A bought skate wheel has to be driven by a gear motor on a small indoor robot, and this part joins the two; twenty are needed a year. Measured outward from the gearbox face, the 4 mm shaft ends at 12.5 mm, is flattened to 3.5 mm from 4 mm on, and has a 5.5 mm retaining ring whose outer face is at 3 mm, inside a 7.4 mm hole in a bracket wall that also ends at 3 mm and carries two screw heads, 8.5 mm off the axis, up to 5.4 mm. The wheel's 22 mm bearing seat runs from 7.5 to 14.5 mm and its web, bored 19.2 mm, from there to 24.5 mm, where a plate clamps it by three M3 screws on a 13 mm circle; stall torque is 0.27 N m.

Everything here is round about one axis, so the hub is turned from aluminium bar, which also holds M3 threads well.

A 21.9 mm flange centres the wheel in its seat and bears on the web. An 18.8 mm spigot reaches into the web but stops 0.5 mm short of its far face, so the plate clamps the web and not the hub. The three threaded holes open in the spigot's end.

Towards the motor, a 6.4 mm boss stops on the retaining ring. It sets the wheel's position, keeps the flange 1.1 mm off the screw heads, and is narrower than the bracket's hole. The shaft enters 9.5 mm. An M3 set screw presses on its flat, 9.5 mm from the gearbox face, where the fitted wheel covers it and it cannot fall out.

The part in build123d (millimetres):

```python
"""Hub. z runs outward from the middle of the wheel, which lies 19.5 mm out from the gearbox face."""

import math
from build123d import *

UP = (Align.CENTER, Align.CENTER, Align.MIN)
M3 = 3
LEAD_IN = 0.4
WHEEL_W = 24
SEAT_DEPTH = 7
WEB = WHEEL_W - 2 * SEAT_DEPTH
HUB_D, HUB_FLANGE_T, HUB_SPIGOT_D, HUB_SPIGOT_L = 21.9, 8, 18.8, 9.5
HUB_BOSS_D, HUB_BOSS_L = 6.4, 3.5  # stops on the shaft's retaining ring, and is narrower than the bracket's hole
SET_SCREW_Z = -10
HUB_PCD, HUB_SCREWS, HUB_THREAD_DEPTH = 13, 3, 9
SHAFT_D = 4


def polar(radius, angle):
    return radius * math.cos(math.radians(angle)), radius * math.sin(math.radians(angle))


def rod(d, z0, z1, *at, mode=Mode.ADD):
    """Upright cylinders from z0 to z1 in the part that is being built."""
    with Locations(*[(x, y, z0) for x, y in at or [(0, 0)]]):
        Cylinder(d / 2, z1 - z0, align=UP, mode=mode)


def rims(part, d, *heights):
    """The round edges of diameter d at these heights."""
    return [e for e in part.edges().filter_by(GeomType.CIRCLE) if abs(2 * e.radius - d) < 0.01 and any(abs(e.arc_center.Z - z) < 0.01 for z in heights)]


HUB_SEAT = -WEB / 2
HUB_END, HUB_TIP = HUB_SEAT - HUB_FLANGE_T - HUB_BOSS_L, HUB_SEAT + HUB_SPIGOT_L
HUB_HOLES = [polar(HUB_PCD / 2, k * 360 / HUB_SCREWS) for k in range(HUB_SCREWS)]

flange = HUB_SEAT - HUB_FLANGE_T
with BuildPart() as hub:
    rod(HUB_BOSS_D, HUB_END, flange)
    rod(HUB_D, flange, HUB_SEAT)
    rod(HUB_SPIGOT_D, HUB_SEAT, HUB_TIP)
    chamfer(rims(hub, HUB_BOSS_D, HUB_END) + rims(hub, HUB_D, flange, HUB_SEAT) + rims(hub, HUB_SPIGOT_D, HUB_TIP), LEAD_IN)
    Hole(SHAFT_D / 2)
    chamfer(rims(hub, SHAFT_D, HUB_END), LEAD_IN)
    with Locations(*[(x, y, HUB_TIP) for x, y in HUB_HOLES]):
        Hole(M3 / 2, HUB_THREAD_DEPTH + 2)
    with Locations(Location((0, 0, SET_SCREW_Z), (0, 90, 0))):
        Cylinder(M3 / 2, HUB_D, align=UP, mode=Mode.SUBTRACT)

result = hub.part
```
